Two of these side plates, joined by cross slats, make the rear half of a hinged wooden toy; that is 100,000 a year.

Datum: hinge centre, u toward the axle, v up.
- Turning 2 mm steel rods: hinge (0, 0), link rod (19, 0), axle (94, -8.5).
- Two slats, 2 mm thick, with tabs 5.08 mm wide: centred at u = 39.5 and 70.5, v = -2.2. They must hold by friction.
- A battery holder, 58 mm long, lies across both plates and overhangs them. It is centred at u = 55.5, with its underside at v = 3.8, and must not rest on the plates.

The link rod can load one plate with 16 N in any direction in its plane. Wheel hubs turn 2.8 mm outside the plate's inner face. It is used indoors, and the child snaps it out of a kit board.

Plywood of 2 mm leaves 0.8 mm to the wheel hubs. A laser cuts the outline, slots and holes in one setting, without tooling.

The holder decides the shape. A notch 58.3 mm long takes it with 0.15 mm at each end, and the notch's floor at v = 3.2 stays 0.6 mm below it. The plate is 23 mm wide elsewhere, but only 14.7 mm remains under the holder.

That section is strong enough. A 16 N load at the link rod is held by 16 × 19 / 94 = 3.2 N at the axle. At the notch's near end this bends the plate with 3.2 × 67.7 = 217 N mm, or 3 MPa.

The slots are 5 × 2.2 mm: 0.08 mm tight on the tab's width, loose on its thickness, which varies in plywood. They leave 4.3 mm of wood below the notch.

Rod holes are 2.2 mm and serve as bearings. The thinnest wall, under the axle, is 1.9 mm. Small stubs remain from the board's bridges.

CAD program (OpenSCAD, mm):

```openscad
// Rear plate.

$fn = 96;

ROD_D = 2; // toy shaft wire
RUN_HOLE = ROD_D + 0.2;
PLAY = 0.3; // along the holder's notch, both ends together
LINK_ROD_U = 19; // body hinge to link rod
REAR_AXLE_U = 94;
AXLE_V = -8.5;
PLY = 2;
PLATE_W = 23;
NOSE = 5; // beyond the body hinge
TAIL = 3.5; // beyond the axle
CORNER_R = 2;
NOTCH_U = 55.5;
NOTCH_V = 3.2;
SLAT_US = [39.5, 70.5];
SLAT_V = -2.2;
TAB_W = 5;
SLOT_PLAY = 0.2; // over the plywood's thickness
STUB = [1, 0.2]; // width and height of what is left of a bridge to the kit's board; cut with the outline
REAR_STUB_US = [22, 87];
HOLDER_L = 58;

// On both long edges of a piece of that width.
module stubs(width, places) {
    for (u = places, side = [-1, 1])
        translate([u, side * width / 2])
            square([STUB[0], 2 * STUB[1]], center = true);
}

// A frame plate: round at the body hinge, square beyond the axle.
module plate_outline(axle_u, stub_us) {
    difference() {
        union() {
            hull() {
                translate([PLATE_W / 2 - NOSE, 0])
                    circle(d = PLATE_W);
                for (side = [-1, 1])
                    translate([axle_u + TAIL - CORNER_R, side * (PLATE_W / 2 - CORNER_R)])
                        circle(r = CORNER_R);
            }
            stubs(PLATE_W, stub_us);
            translate([axle_u + TAIL, 0])
                square([2 * STUB[1], STUB[0]], center = true);
        }
        for (at = [[0, 0], [axle_u, AXLE_V]])
            translate(at)
                circle(d = RUN_HOLE);
    }
}

module plate() {
    linear_extrude(PLY)
        difference() {
            plate_outline(REAR_AXLE_U, REAR_STUB_US);
            translate([NOTCH_U - (HOLDER_L + PLAY) / 2, NOTCH_V])
                square([HOLDER_L + PLAY, PLATE_W]);
            translate([LINK_ROD_U, 0])
                circle(d = RUN_HOLE);
            for (u = SLAT_US)
                translate([u, SLAT_V])
                    square([TAB_W, PLY + SLOT_PLAY], center = true);
        }
}

plate();
```
